- Closes the dust bag room of a vacuum sweeper. Shop staff lift it out by hand at each bag change.
- Datum: the step it sits on, z 0.
- The step surrounds an opening of about 163 x 204 mm. Above it is a recess of 177 x 218 mm with 20 mm corners.
- A foam seal lies between the step and the cover, 3 mm thick when free and 2 mm when squeezed.
- A flat lid shuts over everything, with its underside at z 18. It is the only thing that can hold the cover down before the fan starts.
- The full bag reaches up to z -6, and its card collar up to z -1.
- Suction below: up to 8 kPa.
- Volume: 4,000 a year.

Suction pulls the cover down with 0.008 x 163 x 204 = 266 N. That helps the seal but bends the plate. A 45 mm strip of plain 3 mm ABS across the opening would sag by about 15 mm, into the bag 8 mm below. Five cross ribs, 11 mm high and 45 mm apart, bring that down to about 1.1 mm. Ribs only 7 mm high clear the bag but not surely its collar, 3 mm below the plate: their sag of 2.9 mm leaves 0.1 mm there, and the 266 N also squeezes the foam further. At 11 mm, 1.9 mm is left for the give of a foam that is only 2 mm thick by then, and the ribs still end 2 mm under the lid.

One longer rib runs along the middle, 13 mm high. It is the grip to lift the cover by, and its top lies exactly at the lid's underside. So the shut lid presses the cover on its seal and squeezes the foam from 3 to 2 mm, without a catch or a screw.

The plate is 176.4 x 217.4 mm, about half a millimetre smaller than the recess all round: loose enough to lift out, close enough to stay over its seal. All ribs point up and taper, so a simple two-part injection mould forms it, and the sealing face below stays flat.

The part in CadQuery (millimetres):

```python
"""Bag cover, drawn where it stands in the sweeper: the step, the brief's z 0, is at z 494 here."""

import cadquery as cq

WALL = 3  # moulded shells
DRAFT = 1
GASKET_GAP = 2
LINER_Z = 512  # underside of the shut lid
BAG_BOX = (-7, 163, -126, 85)
STEP_Z = 494
STEP_W = 7

x0, x1, y0, y1 = BAG_BOX
z, x, y = STEP_Z + GASKET_GAP, (x0 + x1) / 2, (y0 + y1) / 2
inset = WALL + 0.8
margin = STEP_W - inset

cover_edge = (
    cq.Sketch()
    .rect(x1 - x0 + 2 * margin, y1 - y0 + 2 * margin)
    .vertices()
    .fillet(16 + margin)
)
plate = cq.Workplane("XY", origin=(x, y, z)).placeSketch(cover_edge).extrude(WALL, taper=2)

top = cq.Workplane("XY", origin=(x, y, z + WALL))
# a grip, on which the shut lid presses
grip = top.rect(2.4, 180).extrude(LINER_Z - z - WALL, taper=DRAFT)
# keep the plate off the bag's collar
ribs = top.rarray(1, 45, 1, 5).rect(150, 2.4).extrude(LINER_Z - 2 - z - WALL, taper=DRAFT)

result = plate.union(grip).union(ribs)
```
